- Purpose: a socket on each landing leg of a crop-spraying drone, into which a cross brace plugs after the legs have been welded.
- Datum: the point where the brace's level axis crosses the leg's axis.
- Leg: 28 mm tube, leaning 11.5° from upright in the brace's plane. The socket is welded to its inner side.
- Cross brace: 16 mm tube on the level axis, its end 38 mm from the datum.
- Two 4.2 mm screws cross the brace level, 52 and 96 mm from the datum. They also hold a plastic fork that lies against the socket.
- Load: 245 N upward at the leg's foot, 71 mm further out than the datum.
- Number: 800 a year.

The brace needs a close sleeve, long enough to take both screws. A 20 x 1.8 mm tube has a 16.4 mm bore, which lets the 16 mm brace slide in with 0.4 mm to spare. It ends 114 mm from the datum, 18 mm beyond the far screw, so the brace is held over 76 mm.

If this piece took the whole leg moment, it would carry 245 N x 71 mm = 17 N m. On 430 mm³ that is 40 MPa, which 6061 can bear even where the weld has softened it.

The outer end is coped with a 28 mm cutter tilted by 11.5°, so it sits on the leaning leg all round. Two 4.3 mm holes pass through both walls; one pair of screws then fixes both brace and fork. The piece is sawn from stock tube, and only this short part of the brace line is ever welded.

The model, in build123d:

```python
"""Brace stub. Drawn in its place on the drone: x runs outward along the brace's axis and z is up. The origin is on the drone's middle plane, so the brief's datum lies at x = KNEE_X, 282.4 mm."""

import math
from build123d import *

ARM_Z = 694
BOX_W = 30
BOX_H = 60
FRAME_UNDER = ARM_Z - BOX_H / 2
RAIL_X = 205
LEG_D = 28
LEG_SPLAY = 11.5
HEEL_GAP = 3
SKID_Z = 25
BRACE_Z = 372
HEEL_X = RAIL_X + BOX_W / 2 + HEEL_GAP
SKID_X = HEEL_X + (FRAME_UNDER - SKID_Z) * math.tan(math.radians(LEG_SPLAY))
LEG_HEEL, LEG_KNEE = ((z - SKID_Z) / math.cos(math.radians(LEG_SPLAY)) for z in (FRAME_UNDER, BRACE_Z))
KNEE_X = SKID_X - LEG_KNEE * math.sin(math.radians(LEG_SPLAY))
STUB_D, STUB_WALL, STUB_SPAN = 20, 1.8, (168, 274)
CRADLE_SCREW_X = (186, 230)
DOWN = (Align.CENTER, Align.CENTER, Align.MAX)
CLEAR = {3: 3.2, 4: 4.3, 5: 5.3, 6: 6.4}
Y = Vector(0, 1, 0)


def facing(at, way):
    """A place whose z points along way."""
    return Plane(Vector(at), z_dir=way).location


def holes(places, d, depth):
    """Holes that go in against each place's z."""
    with Locations(*places):
        Cylinder(d / 2, depth, align=DOWN, mode=Mode.SUBTRACT)


STUB_COPE = facing((KNEE_X, 0, 0), (-math.sin(math.radians(LEG_SPLAY)), 0, math.cos(math.radians(LEG_SPLAY)))) * Pos(0, 0, STUB_D)


def make_tube(plane, d, wall, span):
    with BuildPart() as tube:
        with BuildSketch(plane.offset(span[0])):
            Circle(d / 2)
            Circle(d / 2 - wall, mode=Mode.SUBTRACT)
        extrude(amount=span[1] - span[0])
    return tube.part


with BuildPart() as stub:
    add(make_tube(Plane.YZ, STUB_D, STUB_WALL, STUB_SPAN))
    holes([STUB_COPE], LEG_D, 2 * STUB_D)
    holes([facing((x, STUB_D / 2, 0), Y) for x in CRADLE_SCREW_X], CLEAR[4], STUB_D)

result = stub.part
```
